- Joins one motor phase from a circuit board to a blade that is pushed in from above and can be pulled out again.
- Datum: the blade's centre line at its tip. The blade is 0.6 mm thick along the motor and 1.6 mm wide across it.
- Board: rear face 4.5 mm in front of the datum, 1.6 mm thick, with a 1.4 mm hole 2 mm below the blade's tip. Soldered there, then potted to 3.1 mm from the datum.
- Room round the blade: an insulating cell 3.5 mm along the motor and 2.9 mm across, with a slot 1.8 mm wide toward the board.
- Current 1.6 A continuous, 4.8 A peak, at 220 V.
- Warm, vibrating surroundings, no access after assembly.
- 60,000 a year.

A flat fork does the whole job without a bend: two tines for the blade, and a leg at right angles that runs to the board. It is blanked from spring-hard phosphor bronze, 0.5 mm thick, and gold plated so that a light contact stays good.

The throat is 0.52 mm for a 0.6 mm blade, so each tine yields 0.04 mm and presses with 4 to 5 N. The mouth flares to 1.7 mm to catch a blade that is off along the motor. Across the motor the blade is 1.1 mm wider than the fork is thick, so an error that way does no harm.

The fork is 5.3 mm high, and the blade's tip ends 2.8 mm under its top, past the throat and 1.5 mm above the bottom of the slot. At 2.6 mm wide it stands free in its cell. The leg is 1 mm high, passes the 1.4 mm hole and ends 0.5 mm beyond the board for the solder.

The model, in FreeCAD:

```python
"""Phase terminal.

The origin lies 2 mm below the brief's datum, on the leg's middle line and on one face of the sheet; the blade's centre line is at X = 0, Z = 0.25.
X runs along the motor, away from the board, and Y points up, toward the blade.
"""

import math

import FreeCAD as App
import Part
from FreeCAD import Vector

SHEET_T = 0.5
SHEETS = 50
STACK_L = SHEETS * SHEET_T
STACK_Z = 18
STACK_END = STACK_Z + STACK_L
POTTING_L = 4.7
STAND_OFF = 1
RING_Z = STACK_END + POTTING_L + STAND_OFF
POWER_Z = 58
PHASE_ROW = 3.2
BLADE_T = 0.6
FORK_W, FORK_T, FORK_H, FORK_BASE, FORK_TINE = 2.6, 0.5, 5.3, 1, 0.7
FORK_THROAT = BLADE_T - 0.08
FORK_MOUTH = 1.7
PHASE_LEG = POWER_Z - PHASE_ROW - RING_Z + 0.5


def cornered(points):
    """A flat outline from (x, y, corner radius) points."""
    corners = [Vector(x, y, 0) for x, y, _ in points]
    arcs = []
    for i, (x, y, radius) in enumerate(points):
        corner = corners[i]
        back = (corners[i - 1] - corner).normalize()
        ahead = (corners[(i + 1) % len(corners)] - corner).normalize()
        half = back.getAngle(ahead) / 2
        setback = radius / math.tan(half)
        middle = (back + ahead).normalize() * (radius / math.sin(half) - radius)
        arcs.append((corner + back * setback, corner + middle, corner + ahead * setback))
    edges = []
    for i, (start, middle, end) in enumerate(arcs):
        edges.append(Part.LineSegment(arcs[i - 1][2], start).toShape())
        edges.append(Part.Arc(start, middle, end).toShape())
    return Part.Face(Part.Wire(edges))


def fork_corners(leg):
    """A terminal, flat: two tines with a throat and a flared mouth, on a leg that runs toward -X."""
    w, slot, low = FORK_W / 2, FORK_W / 2 - FORK_TINE, -FORK_BASE / 2
    top = low + FORK_H
    tine = [(w, top, 0.15), (FORK_MOUTH / 2, top, 0.15), (FORK_THROAT / 2, top - 0.8, 0.4), (FORK_THROAT / 2, top - 1.2, 0.4), (slot, top - 1.9, 0.4), (slot, -low, 0.4)]
    return [(w, low, 0.25), *tine, *[(-x, y, r) for x, y, r in reversed(tine)], (-w, -low, 0.25), (-leg, -low, 0.25), (-leg, low, 0.25)]


leg = PHASE_LEG

terminal = cornered(fork_corners(leg)).extrude(Vector(0, 0, FORK_T))

result = terminal
Part.show(result)
```
